A rail robot's drive wheel needs more grip than its weight gives. This lever presses a roller up under the rail's top flange, and so the wheel down, with 170 N.

Datum: x = 0 at the wheel's axle, y = 0 at the rail's middle, z = 0 at its underside.
- Flange underside: z = 94.
- Roller: a 626 bearing on an M6 screw, axis at x 0, z 84.5, between y 24.1 and 30.1, with a 3 mm spacer behind it.
- Pivot: a shoulder screw 8 x 10 at x 14, z 72.5, in a side plate whose face is at y = 43. The plate is 14 thick; from x = -14 toward the spring it reaches up only to z = 50.
- Spring: at x -27, y 50, pushing up 58 N at z = 77. A 5 mm guide screw runs through it, with its head at z = 85.
- Tyre: y 23 to 38, top at z = 66.

The roller must follow the flange up by 1 mm. 120 a year, used indoors.

The given points already make the force: the spring is 41 from the pivot and the roller 14, so 58 x 41/14 = 170 N. The lever has to join them in the narrow space between tyre, flange and side plate.

The body is 9.8 thick on a 10 mm shoulder, so it swings freely with 0.2 of side play. It spans y 33.1 to 42.9, and its top at z = 91 stays 3 under the flange. The roller screw has its thread in the body.

The spring stands farther out, so a tab reaches over it. It is 4.5 thick, which leaves 3.5 under the guide screw's head. The head's far edge, 45.5 from the pivot, stops it after 3.5 x 14/45.5 = 1.1 mm at the roller. The tab's hole is 6.8 on the 5 mm guide, because the tab tilts as it rises. At the tab's root 58 N x 7.1 mm gives about 12 MPa.

Milled from 6061-T6 plate, with pivot and roller holes from one side in one set-up, so their axes are parallel.

The model, in OpenSCAD:

```openscad
/* Pinch lever. */

$fn = 96;

RAIL_H = 100;
FLANGE = 6;
CHEEK_Y = 43;
CHEEK_T = 14;
CHEEK_TOP = 91;
PINCH_PIVOT = [14, 72.5];
PINCH_Y = 33.1;
PINCH_T = 9.8;
PINCH_ARM_Z = [77, 81.5];
PINCH_TAB = 12;
SPRING_X = -27;
BEARING_626_D = 19;
eps = 0.01;

CHEEK_MID = CHEEK_Y + CHEEK_T / 2;
CHEEK_OUT = CHEEK_Y + CHEEK_T;
PINCH_Z = RAIL_H - FLANGE - BEARING_626_D / 2;
PINCH_OUT = PINCH_Y + PINCH_T;
TAB_END = CHEEK_OUT - 1;
TAB_X = [SPRING_X - PINCH_TAB / 2, SPRING_X + PINCH_TAB / 2];

// corners [x, z] or [x, z, radius]
PINCH_OUTLINE = [
    [20.5, 66, 5], [20.5, 80, 8], [6, CHEEK_TOP, 8], [-8, CHEEK_TOP, 8],
    [TAB_X[1], PINCH_ARM_Z[1], 10], [TAB_X[0], PINCH_ARM_Z[1]],
    [TAB_X[0], PINCH_ARM_Z[0]], [TAB_X[1], PINCH_ARM_Z[0], 10], [12, 66, 8]
];

function xy(p) = [p[0], p[1]];
function unit(v) = v / norm(v);

// Points of the arc that rounds corner p between its neighbours a and b.
function rounded(a, p, b, r) =
    let (
        u = unit(a - p),
        v = unit(b - p),
        half = acos(u * v) / 2,
        centre = p + unit(u + v) * r / sin(half),
        first = p + u * r / tan(half) - centre,
        from = atan2(first[1], first[0]),
        sweep = sign(cross(p - a, b - p)) * (180 - 2 * half),
        steps = max(2, ceil($fn * abs(sweep) / 360))
    )
    [for (i = [0 : steps])
        let (t = from + sweep * i / steps)
        centre + r * [cos(t), sin(t)]];

module outline(points) {
    n = len(points);
    polygon([
        for (i = [0 : n - 1])
            let (p = points[i])
            each len(p) > 2
                ? rounded(xy(points[(i + n - 1) % n]), xy(p), xy(points[(i + 1) % n]), p[2])
                : [p]
    ]);
}

// A hole through the lever along y, at [x, z].
module pinch_hole(d, at) {
    translate([at[0], PINCH_OUT + eps, at[1]])
        rotate([90, 0, 0])
            cylinder(d = d, h = PINCH_T + 2 * eps);
}

difference() {
    union() {
        translate([0, PINCH_OUT, 0])
            rotate([90, 0, 0])
                linear_extrude(PINCH_T)
                    outline(PINCH_OUTLINE);

        // spring tab
        translate([TAB_X[0], PINCH_OUT - eps, PINCH_ARM_Z[0]])
            cube([PINCH_TAB - 1.5, TAB_END - PINCH_OUT + eps, PINCH_ARM_Z[1] - PINCH_ARM_Z[0]]);
    }

    pinch_hole(8, PINCH_PIVOT);    // reamed
    pinch_hole(6, [0, PINCH_Z]);   // tapped M6

    translate([SPRING_X, CHEEK_MID, PINCH_ARM_Z[0] - eps])
        cylinder(d = 6.8, h = PINCH_ARM_Z[1] - PINCH_ARM_Z[0] + 2 * eps);
}
```
